Water for a robot's mop runs through open grooves, 1 mm deep, in an ABS chassis floor; this part closes them and takes in the water. Put the datum on the floor's top face at the middle of the grooves. They span x ±79.5 and y ±5.5 mm. The inlet is at (-69.5, 1), where a removable tank's outlet pipe, 4 mm tapering to 3.6, comes down to z 1 through a soft sleeve of 6.2 mm outside diameter. The bay floor above occupies z 2 to 4 and has a 9.6 mm hole round the inlet. The sleeve's soft flange, 9.8 mm across, closes that hole from z 3 to 3.9 and needs a seat at z 3. A rim on the chassis floor, 1.5 mm high, leaves x ±83.1 and y ±7.1 free; it has a 7 mm gap at x 0 on its +y side. A small pump feeds the water at low pressure, and a leak would reach the electronics. Demand is 500,000 a year.

A leak here is never seen until it does harm, so I want a joint without screws or gasket: an ABS plate cemented to the ABS floor, where the solvent makes both one.

The plate is 166 x 14 mm and 1.5 mm thick. That gives 3.5 mm of cemented land beyond the grooves' ends and 1.5 mm along their sides, and leaves 0.5 mm under the bay floor. Its corners are rounded to 3 mm. The floor's rim stands 0.1 mm clear of it and places it over the grooves. The mould's gate lies on the plate's edge at the rim's gap, so that its stub doesn't push the plate aside.

At the inlet a short tapered boss, 8.2 mm at its foot, rises to z 3 into the bay's hole. Its 6 mm bore grips the 6.2 mm sleeve and ends on a floor at z 1, level with the pipe's tip. A 4.2 mm hole leads on into the groove. The boss stays about 0.7 mm clear of the hole's edge, so the bay floor can shift a little without loading the cement. A two-part mould, split at the cemented face, forms it all.

CAD program (build123d, mm):

```python
"""Manifold cover. The brief's datum lies at (0, 30, 13) here."""

from functools import cache
from build123d import *

WALL = 3  # shells
DRAFT = 1  # degrees, walls
UNDER = 10
FLOOR = UNDER + WALL
NOZZLE_AT = (-69.5, 31)
MANIFOLD, MANIFOLD_AT, MANIFOLD_COVER_T = (166, 14), (0, 30), 1.5
INLET_D = 8.2
INLET_BORE = 6
INLET_Z = (14, 16)


def outline(*corners, r=0):
    """A flat face through the corners; a third value, or r, rounds a corner."""
    if sum(a[0] * b[1] - a[1] * b[0] for a, b in zip(corners, corners[1:] + corners[:1])) < 0:
        corners = corners[::-1]
    face = Face(Wire.make_polygon([corner[:2] for corner in corners]))
    for corner in corners:
        if radius := corner[2] if len(corner) > 2 else r:
            face = face.fillet_2d(radius, [face.vertices().sort_by_distance(corner[:2])[0]])
    return face


def rect(x0, x1, y0, y1, r=0):
    return outline((x0, y0), (x1, y0), (x1, y1), (x0, y1), r=r)


def plate(length, width, at=(0, 0), r=0):
    return rect(at[0] - length / 2, at[0] + length / 2, at[1] - width / 2, at[1] + width / 2, r)


def disc(d, at=(0, 0)):
    return Face(Wire.make_circle(d / 2, Plane((*at, 0))))


def prisms(sketch, z0, z1, draft=DRAFT, on=Plane.XY):
    """The faces of the sketch extruded from z0 to z1, narrowing on the way by the draft."""
    solids = []
    for face in (face for item in (sketch if isinstance(sketch, list) else [sketch]) for face in item.faces()):
        solid = Solid.extrude(Pos(0, 0, z0) * face, (0, 0, z1 - z0))
        if draft:
            sides = [side for side in solid.faces() if side.bounding_box().size.Z > 1e-3]
            solid = solid.draft(sides, Plane((0, 0, z0), z_dir=(0, 0, z1 - z0)), draft)
        solids.append((on.location if isinstance(on, Plane) else on) * solid)
    return solids


def pad(sketch, z0, z1, draft=DRAFT, on=Plane.XY):
    """Adds the sketch from its root z0 to its tip z1."""
    add(prisms(sketch, z0, z1, draft, on))


def pocket(sketch, z0, z1, draft=DRAFT, on=Plane.XY):
    """Cuts the sketch from its mouth z0 to its floor z1."""
    add(prisms(sketch, z0, z1, draft, on), mode=Mode.SUBTRACT)


def pierce(sketch, z0, z1, on=Plane.XY):
    """Cuts straight through a thin wall."""
    pocket(sketch, z0, z1, 0, on)


@cache
def make_manifold_cover():
    """It closes the grooves in the chassis' floor; its boss rises into the hole in the bay."""
    floor, top = INLET_Z
    with BuildPart() as cover:
        pad(plate(*MANIFOLD, MANIFOLD_AT, 3), FLOOR, FLOOR + MANIFOLD_COVER_T, 0)
        pad(disc(INLET_D, NOZZLE_AT), FLOOR + MANIFOLD_COVER_T, top, 8)
        pierce(disc(INLET_BORE, NOZZLE_AT), floor, top)
        pierce(disc(4.2, NOZZLE_AT), FLOOR, floor)
    return cover.part


result = make_manifold_cover()
```
